- Hangs the rotation motor of a wafer robot under its lifting carriage, and lets the belt be tightened.
- Datum: motor axis and motor flange, z 0 up; x runs along the belt; mm.
- Motor, below: 40 square, 0.48 kg, spigot 30, four M4 screws on a 46 circle at 45°.
- Its pulley is 22 across and reaches from z 11.5 to 27. The belt, 6 wide, has its middle at z 22.5.
- The belt runs to a 40-tooth HTD 3M pulley 59.2 away; the motor's has 20 teeth.
- Carriage: two flat pads, 14.5 above the belt's middle, with M4 threads on 22 (x) × 50.
- Belt pull at peak torque: 56 N m / 50 / 19.1 mm = 59 N.
- Make 300 a year, for a clean, closed body.

The belt has to leave sideways between the motor and the carriage, so the bracket is a bridge: a floor for the motor and two legs up to the pads. Belt plane to flange is 22.5 mm and to the pads 14.5 mm, which makes it 37 mm high. I mill it from a 42 × 60 mm block of 6061-T6; 59 N hardly loads it.

- **Upper slot:** 32 mm wide from z 17. The belt widens toward the larger pulley, to 28 mm at the bracket's end, and keeps 2 mm on each side.
- **Lower slot:** only 26 mm wide, from z 8. At 32 mm it would cut into the motor's M4 threads, which begin 14.3 mm from the middle plane.
- **Bore:** 30 mm right through. It centres the motor and lets its pulley pass, so motor and pulley go in as one unit.
- **Long screw holes:** 5.5 mm for M4 screws. The 0.75 mm of play each way moves the bracket to tighten the belt.

The model, in CadQuery:

```python
"""Rotation motor bracket."""

import cadquery as cq

SERVO_40 = dict(square=40, bolts=46, hole=4.5, pilot=30, pilot_h=2.5, flange=5, shaft=8, shaft_l=25, key=3, length=82, encoder=36, outlets=(-45, -66), outlet=12, outlet_h=9, columns=2)
PLATFORM_Z, PLATFORM_T, MOTOR_PAD = 196, 20, 2
ROTATION_MOTOR_Z = 137
BRACKET_SLOTS = [(26, 8), (32, 17)]  # width and floor, for the motor's pulley and for the belt
BRACKET_SHAPE, BRACKET_PITCH = (42, 60, 8), (22, 50)
METRIC = {2: (2.4, 0.4, 3.8, 1.5), 2.5: (2.9, 0.45, 4.5, 2), 3: (3.4, 0.5, 5.5, 2.5), 4: (4.5, 0.7, 7, 3), 5: (5.5, 0.8, 8.5, 4), 6: (6.6, 1, 10, 5), 8: (9, 1.25, 13, 6)}

height = PLATFORM_Z - PLATFORM_T - MOTOR_PAD - ROTATION_MOTOR_Z
length, depth, corner = BRACKET_SHAPE

bracket = (
    cq.Workplane("XY")
    .box(length, depth, height, centered=(True, True, False))
    .edges("|Z")
    .fillet(corner)
)
for width, floor in BRACKET_SLOTS:
    slot = (
        cq.Workplane("XY", origin=(0, 0, floor))
        .box(2 * length, width, height - floor, centered=(True, True, False))
    )
    bracket = bracket.cut(slot)

# Pilot bore with a chamfered mouth
bracket = bracket.faces("<Z").workplane(origin=(0, 0, 0)).hole(SERVO_40["pilot"])
bracket = bracket.faces("<Z").edges(cq.selectors.RadiusNthSelector(-1)).chamfer(0.5)

# Blind threads, drilled three pitches deeper
pitch = METRIC[4][1]
bracket = (
    bracket.faces("<Z")
    .workplane(origin=(0, 0, 0))
    .polarArray(SERVO_40["bolts"] / 2, 45, 360, 4)
    .cboreHole(4 - pitch, 4, 9, depth=9 + 3 * pitch)
)

bracket = (
    bracket.faces("<Z")
    .workplane(origin=(0, 0, 0))
    .rarray(*BRACKET_PITCH, 2, 2)
    .hole(METRIC[4][0] + 1)  # wide, to tighten the belt
)

result = bracket
```
